This cover closes the chain case on each side of a sewer crawler and carries four wheel axles. Datum: the middle of the case's rim face, x along the crawler, y up.

- Case rim: a flat slot shape, 654 × 92 mm, with its O-ring in the rim. M4 threads lie 42 mm off the centreline at x = ±45, ±135 and ±215, above and below, and at 45° round both ends. 4 mm dowels at (±195, 42).
- Axle housings at x = ±90.5 and ±271.5, put in from outside: spigot 54 mm, flange 78 mm, four M5 screws on 66 mm. The flanges seat 14 mm outside the rim face. Each spigot's O-ring sits 6 to 9 mm outside the rim face.
- Three chain idlers stand on the inside. Their M6 screws reach 8 mm past the rim face at x = -185.2, -4.2 and 176.7, y = 11.8.

A wheel can push up with 430 N, 126 mm outside the rim face. Flooded to 10 m. 30 a year.

The O-rings and screws need depth at a few places only, so I make a 5 mm plate with bosses, milled from 6061-T6.

Each axle gets a boss 78 mm across and 14 mm high. In 5 mm of plate the spigot's O-ring, 6 to 9 mm out, would have no bore to seal in. The M5 threads are 9.5 mm deep and blind, so no water gets past a screw. The three idler screws get 18 mm bosses of the same height; their 9.5 mm threads start from the inside and also end blind.

The mouth of each 54 mm bore is a 20° lead-in, from 56 mm down to 54 mm over 2.7 mm of depth. The spigot's O-ring stands 0.5 mm out of its groove, and on a plain 1 mm chamfer at 45° it could be nicked as it slides in. The lead-in ends more than 2 mm short of where the O-ring seals.

Bosses, 54 mm bores and dowel holes are cut in one set-up, which keeps the axle spacing true for the chains. One dowel hole is round. The other is a slot 6 mm long, so it only stops the cover from turning and doesn't fight the first over 390 mm.

The inner face stays flat for the case's O-ring. Sixteen 4.5 mm holes take the rim's screws.

The part in FreeCAD (millimetres):

```python
"""Side cover."""

import math

import FreeCAD as App
import Part
from FreeCAD import Vector

PITCH = {3: 0.5, 4: 0.7, 5: 0.8, 6: 1, 8: 1.25, 10: 1.5}  # ISO metric coarse
CLEAR = {3: 3.4, 4: 4.5, 5: 5.5, 6: 6.6, 8: 9, 10: 10.5}  # ISO 273 clearance holes
EDGE_BREAK = 0.3
RING_RAMP = math.tan(math.radians(20))  # slope of the lead-in of a bore that an O-ring slides into
DOWEL_FIT = 0.02  # a dowel's hole is reamed this much under to hold it, and over to slide on it
CHAIN_PITCH = 9.525
CHAIN_SPAN = 19
AXLE_STEP = CHAIN_SPAN * CHAIN_PITCH
AXLES = [k * AXLE_STEP for k in (-1.5, -0.5, 0.5, 1.5)]
IDLER_HEIGHT = 16
ECCENTRIC_THROW = 6
ECCENTRIC_ANGLE = 45
IDLER_BOSS = 18
IDLERS = [u + AXLE_STEP / 2 for u in AXLES[:-1]]
IDLER_SCREWS = [(u - ECCENTRIC_THROW * math.cos(math.radians(ECCENTRIC_ANGLE)), IDLER_HEIGHT - ECCENTRIC_THROW * math.sin(math.radians(ECCENTRIC_ANGLE))) for u in IDLERS]
HOUSING_SPIGOT = 54
HOUSING_FLANGE = 78
HOUSING_PCD = 66
CASE_HALF = 281
CASE_R = 46
CASE_SCREW_R = 42
COVER_T = 5
COVER_BOSS = 14
COVER_SCREWS = [(e * u, s * CASE_SCREW_R) for e in (-1, 1) for u in (45, 135, 215) for s in (-1, 1)] + [
    (e * (CASE_HALF + CASE_SCREW_R * math.sqrt(0.5)), s * CASE_SCREW_R * math.sqrt(0.5)) for e in (-1, 1) for s in (-1, 1)]
COVER_DOWELS = [(s * 195, CASE_SCREW_R) for s in (-1, 1)]
UP = Vector(0, 0, 1)
DOWN = Vector(0, 0, -1)


def ring_of(diameter, count, start=0):
    return [(diameter / 2 * math.cos(a), diameter / 2 * math.sin(a)) for a in (math.radians(start + 360 * k / count) for k in range(count))]


def level(points, z):
    return [Vector(x, y, z) for x, y in points]


def half_section(points):
    """The face that a turned piece is revolved from: (radius, height) pairs."""
    return Part.Face(Part.makePolygon([Vector(r, 0, z) for r, z in points + points[:1]]))


def cutter(points):
    return half_section(points).revolve(Vector(0, 0, 0), UP, 360)


def plain(d, depth):
    """A hole with a flat end, or one that goes through."""
    return Part.makeCylinder(d / 2, depth, Vector(0, 0, -depth))


def blind(d, depth, core, end):
    """A finished diameter in a drilled hole that runs on to end, with the drill's point."""
    return cutter([(0, 0), (d / 2, 0), (d / 2, -depth), (core / 2, -depth), (core / 2, -end), (0, -end - core / 2 * math.tan(math.radians(20)))])


def tapped(d, depth):
    return blind(d, depth, d - PITCH[d], depth + 2 * PITCH[d])


def ring_bore(d, mouth, depth):
    """A bore that an O-ring slides into; its lead-in starts at the diameter mouth."""
    return cutter([(0, 0), (mouth / 2, 0), (d / 2, (d - mouth) / 2 / RING_RAMP), (d / 2, -depth), (0, -depth)])


def slot(length, width, height, x=0, y=0):
    """An upright piece with round ends, length overall, centred on x, y."""
    r = width / 2
    h = length / 2 - r
    outline = [
        Part.LineSegment(Vector(x - h, y - r, 0), Vector(x + h, y - r, 0)),
        Part.Arc(Vector(x + h, y - r, 0), Vector(x + h + r, y, 0), Vector(x + h, y + r, 0)),
        Part.LineSegment(Vector(x + h, y + r, 0), Vector(x - h, y + r, 0)),
        Part.Arc(Vector(x - h, y + r, 0), Vector(x - h - r, y, 0), Vector(x - h, y - r, 0)),
    ]
    return Part.Face(Part.Wire([g.toShape() for g in outline])).extrude(Vector(0, 0, height))


def holes(part, tool, points, way=UP):
    """Cuts the tool into the part, at each point of a face that looks along way."""
    turn = App.Rotation(UP, way)
    return part.cut([tool.transformed(App.Placement(p, turn).toMatrix()) for p in points])


def rims_at(part, *heights):
    """The outer edges of a piece's level faces at these heights."""
    return [edge for z in heights for face in part.Faces
            if face.BoundBox.ZLength < 0.01 and abs(face.CenterOfMass.z - z) < 0.01
            for edge in face.OuterWire.Edges]


def make_side_cover():
    cover = slot(2 * (CASE_HALF + CASE_R), 2 * CASE_R, COVER_T)
    bosses = [Part.makeCylinder(HOUSING_FLANGE / 2, COVER_BOSS, Vector(u, 0, 0)) for u in AXLES]
    bosses += [Part.makeCylinder(IDLER_BOSS / 2, COVER_BOSS, p) for p in level(IDLER_SCREWS, 0)]
    cover = cover.multiFuse(bosses).removeSplitter()
    cover = cover.makeChamfer(EDGE_BREAK, rims_at(cover, 0, COVER_T, COVER_BOSS))
    cover = holes(cover, tapped(6, 9.5), level(IDLER_SCREWS, 0), DOWN)
    cover = holes(cover, ring_bore(HOUSING_SPIGOT, HOUSING_SPIGOT + 2, COVER_BOSS), [Vector(u, 0, COVER_BOSS) for u in AXLES])
    cover = holes(cover, tapped(5, 9.5), [Vector(u + x, y, COVER_BOSS) for u in AXLES for x, y in ring_of(HOUSING_PCD, 4, 45)])
    cover = holes(cover, plain(CLEAR[4], COVER_T), level(COVER_SCREWS, COVER_T))
    cover = holes(cover, plain(4 + DOWEL_FIT, COVER_T), level(COVER_DOWELS[:1], COVER_T))
    # the second dowel only keeps it from turning
    return cover.cut(slot(6, 4 + DOWEL_FIT, COVER_T, *COVER_DOWELS[1]))


result = make_side_cover()
Part.show(result)
```
